- Joins a spraying drone's frame to the rear end of its right landing skid.
- Datum: the underside of the frame plate, on the centreline, at the leg's bolt line.
- Two M5 bolts come down through the plate, 76 and 100 mm to the right.
- The skid's axis runs fore and aft, 245 mm to the right and 214 mm down. The middle of the foot's tongue is 94 mm behind the datum.
- From the foot, 20 mm round, a tongue rises, leaning 20° inward. It is 8 mm thick and 14 mm wide fore and aft, ends 29 mm from the skid's axis, and has an M4 cross hole at 22 mm.
- Keep clear of a frame beam 135 to 155 mm out and 20 mm deep under the plate, of the end of its M5 bolt, which reaches 32 mm under the plate on the bolt line, 145 mm out, and of the battery, 39 mm ahead and up to 95 mm out.
- Hard landing: 360 N upward at the foot.
- Mud, spray and daily washing. 8,000 a year.

The foot lies both outboard of the bolts and behind them, so a landing bends the leg and twists it, by 360 N × 94 mm = 34 N m. A bent metal tube would need welded ends; one PA6-GF30 moulding includes flange, leg and foot socket, and doesn't rust.

The leg is a channel, open inward, with side walls 3.5 mm thick fore and aft; as they run aslant, that is about 3 mm square through them. It is 64 mm wide and 30 mm deep where it leaves the plate, and tapers to 24 mm at the foot. The leg runs aslant toward the foot, so much of the twist bends it too. At the plate's edge of contact, 116 mm out, the whole lever is √(129² + 94²) = 160 mm. The section there has 1,570 mm³, or 1,570 × cos 32° = 1,330 mm³ square to the leg, so the stress is about 360 × 160 / 1,330 = 43 MPa. Damp PA6-GF30 breaks at about 100 MPa.

An open channel twists easily, so eight zigzag ribs, 2.1 mm thick, brace it. Their roots are rounded by 0.8 mm.

The mould opens at 45° to the plate, which frees both the level flange and the steep shin. The bolt holes and the foot's screw hole are drilled afterwards. From the flange the back drops steeply enough to pass under the frame beam.

CAD program (build123d, mm):

```python
"""Rear right leg. x runs aft, y to the right and z up from the ground; the brief's datum is at (265, 0, 224)."""

import math
from build123d import *

ADD = Mode.ADD
CUT = Mode.SUBTRACT
SHUT_OFF = 3  # the lean of faces on which the halves of a mould shut
CLEAR = {2.5: 2.9, 3: 3.4, 4: 4.5, 5: 5.5, 6: 6.6}  # clearance holes, ISO 273 medium
ARM_Z = 252
BLOCK_H = 25


def turned(x, y, angle):
    c, s = math.cos(math.radians(angle)), math.sin(math.radians(angle))
    return x * c - y * s, x * s + y * c


def slope(angle):
    return math.tan(math.radians(angle))


PLATE_T = 3
FLOOR_Z = ARM_Z - BLOCK_H
LOWER_Z = FLOOR_Z - PLATE_T
TAIL_X = 265
REAR_LEG_BOLTS = [(TAIL_X, 76), (TAIL_X, 100)]
SKID_Y = 245
FOOT_D = 20
REAR_FOOT_X = 359
SHIN_LEAN = 20
FIN_T = 8
FIN_SCREW = 22
ANKLE = 31
LEG_WALL = 3.5
LEG_PULL = 45
LEG_FLANGE_Y, ANKLE_W, HIP_DEPTH, LEG_RIB, LEG_FLANGE, LEG_BLEND = 62, 24, 30, 2.1, 4, 0.8
REAR_LEG = dict(hip_x=TAIL_X, hip_y=116, hip_w=64, knee_x=380, shin=70, knee_w=26, knee_depth=20, bays=(7, 2), first_rib=1, knee_rib=0.4, foot_x=REAR_FOOT_X, bolts=REAR_LEG_BOLTS)


def corners(points, radius=0, inset=0):
    """For each corner of a polygon moved in by inset: where its round starts, passes and ends."""
    way = math.copysign(1, sum(a[0] * b[1] - b[0] * a[1] for a, b in zip(points, [*points[1:], points[0]])))
    found = []
    for k, point in enumerate(points):
        before, here, after = (Vector(*points[(k + i) % len(points)][:2]) for i in (-1, 0, 1))
        u, v = (here - before).normalized(), (after - here).normalized()
        turn = math.atan2(u.cross(v).Z, u.dot(v)) * way
        inward = Vector(-(u + v).Y, (u + v).X).normalized() * way
        here += inward * (inset / math.cos(turn / 2))
        r = point[2] if len(point) > 2 else radius
        r = max(r - inset * math.copysign(1, turn), 0.3) if r else 0
        reach = r * abs(math.tan(turn / 2))
        found.append((here - u * reach, here + inward * math.copysign(r / math.cos(turn / 2) - r, turn), here + v * reach))
    return found


def outline(points, radius=0, inset=0, z=0):
    """A polygon with rounded corners; a third number is that corner's own radius."""
    rounds, edges = corners(points, radius, inset), []
    for (start, middle, end), following in zip(rounds, [*rounds[1:], rounds[0]]):
        if (end - start).length > 1e-6:
            edges.append(Edge.make_three_point_arc(start, middle, end))
        if (following[0] - end).length > 1e-6:
            edges.append(Edge.make_line(end, following[0]))
    return Pos(0, 0, z) * Face(Wire(edges))


def bosses(points, d, z0, z1, draft=0, mode=ADD, on=Plane.XY):
    """Round bosses of diameter d at z0, narrowing toward z1 by the draft."""
    high, made = abs(z1 - z0), []
    for x, y in points:
        foot = Plane(on.from_local_coords((x, y, z0)), x_dir=on.x_dir, z_dir=on.z_dir * math.copysign(1, z1 - z0))
        made.append(Solid.make_cone(d / 2, d / 2 - high * slope(draft), high, foot) if draft else Solid.make_cylinder(d / 2, high, foot))
    add(made, mode=mode)


def holes(points, d, z0, z1, draft=0, on=Plane.XY):
    """Holes of diameter d at z0, widening toward z1 by the draft."""
    bosses(points, d, z0, z1, -draft, CUT, on)


MIDDLE = [(0, 0)]
LEG_PLANE = Plane.XY.rotated((-LEG_PULL, 0, 0))  # z is the way the mould opens, y runs down the leg


def on_shin(up, out):
    """(y, z) of a point so far up the shin from the skid's axis, and so far outboard."""
    y, z = turned(out, up, SHIN_LEAN)
    return SKID_Y + y, FOOT_D / 2 + z


def leg_rows(hip_x, hip_y, hip_w, knee_x, shin, knee_w, knee_depth, foot_x, **_):
    """Sections in LEG_PLANE: station, height of the back, middle, width, depth, thickness of the back."""
    back, lean = FIN_T / 2 + LEG_WALL, math.radians(LEG_PULL - SHIN_LEAN)
    sole = (FOOT_D / 2 + back * math.sin(lean)) / math.cos(lean)
    flange, web = LEG_FLANGE / math.cos(math.radians(LEG_PULL)), LEG_WALL / math.cos(lean)
    rows = [((LEG_FLANGE_Y, LOWER_Z), hip_x, hip_w - 10, flange + 1, flange), ((hip_y, LOWER_Z), hip_x, hip_w, HIP_DEPTH, flange), (on_shin(shin, back), knee_x, knee_w, knee_depth, web),
            (on_shin(ANKLE, back), foot_x, ANKLE_W, 16, web), (on_shin(sole, back), foot_x, ANKLE_W, 15, web)]
    return [(*turned(*place, LEG_PULL), *rest) for place, *rest in rows]


def leg_section(station, top, x, width, depth, radius):
    half = width / 2 - depth * slope(2)
    across = Plane(LEG_PLANE.from_local_coords((0, station, 0)), x_dir=(1, 0, 0), z_dir=-LEG_PLANE.y_dir)
    return across * outline([(x - width / 2, top - depth), (x + width / 2, top - depth), (x + half, top, radius), (x - half, top, radius)])


def leg_skin(sizes):
    rows = leg_rows(**sizes)
    with BuildPart() as skin:
        loft([leg_section(*row[:5], 4) for row in rows], ruled=True)
        for (station, top, _, _, depth, _), out in ((rows[0], -1), (rows[-1], 1)):  # draft on both ends
            split(bisect_by=Plane(LEG_PLANE.from_local_coords((0, station, top - depth)), z_dir=LEG_PLANE.y_dir * out + LEG_PLANE.z_dir * slope(SHUT_OFF)), keep=Keep.BOTTOM)
    return skin.part


def rib_face(start, end, way):
    """The drafted face of a rib that looks down the leg (way 1) or up it."""
    out = Vector(start.Y - end.Y, end.X - start.X).normalized() * math.copysign(1, way * (end.X - start.X))
    normal = (end - start).cross(Vector(0, 0, 1) + out * slope(0.5))
    return Plane(LEG_PLANE.location * Plane(start + out * LEG_RIB / 2, z_dir=normal * normal.dot(out)).location)


def leg_bay(bay, rows):
    """The room between two ribs, rounded wherever back, walls and ribs meet."""
    at_end = lambda face: any(abs(face.center().dot(LEG_PLANE.y_dir) - row[0]) < 0.01 for row in (rows[0], rows[-1]))
    mouths = [edge for face in bay.faces() if at_end(face) or face.normal_at().dot(LEG_PLANE.z_dir) < -0.5 for edge in face.edges()]
    return bay.fillet(LEG_BLEND, [edge for edge in bay.edges() if edge not in mouths])


sizes = REAR_LEG
side = 1
drilled = True

rows = leg_rows(**sizes)
with BuildPart() as room:
    loft([leg_section(t, top - wall, x, w - 2 * LEG_WALL, depth, 0) for t, top, x, w, depth, wall in rows], ruled=True)
thigh, shin = sizes["bays"]
steps = [*range(thigh), thigh + sizes["knee_rib"], *range(thigh + 1, thigh + shin)]  # in bays from the hip: two ribs meet just off the knee
shares = [(1, k / thigh) if k < thigh else (2, (k - thigh) / shin) for k in steps]
knots = [[a + (b - a) * share for a, b in zip(rows[row], rows[row + 1])] for row, share in shares]
knots = [Vector(x + sizes["first_rib"] * (-1) ** k * (w / 2 - LEG_WALL), t, top - depth) for k, (t, top, x, w, depth, _) in enumerate(knots)]
with BuildPart() as made:
    add(leg_skin(sizes))
    for k, knot in enumerate(knots):
        bay = room.solid()
        for rib, way in ((k - 1, 1), (k, -1)):
            if 0 <= rib < len(knots) - 1:
                bay = split(bay, rib_face(*knots[rib:rib + 2], way), mode=Mode.PRIVATE).solids().sort_by_distance(LEG_PLANE.from_local_coords(knot))[0]
        add(leg_bay(bay, rows), mode=CUT)
    if drilled:
        holes(sizes["bolts"], CLEAR[5], LOWER_Z, LOWER_Z - LEG_FLANGE - 0.5)
        holes(MIDDLE, CLEAR[4], 0, 10, on=Plane((sizes["foot_x"], *on_shin(FIN_SCREW, 0)), z_dir=(0, *turned(1, 0, SHIN_LEAN))))
    if side < 0:
        mirror(about=Plane.XZ, mode=Mode.REPLACE)

result = made.part
```
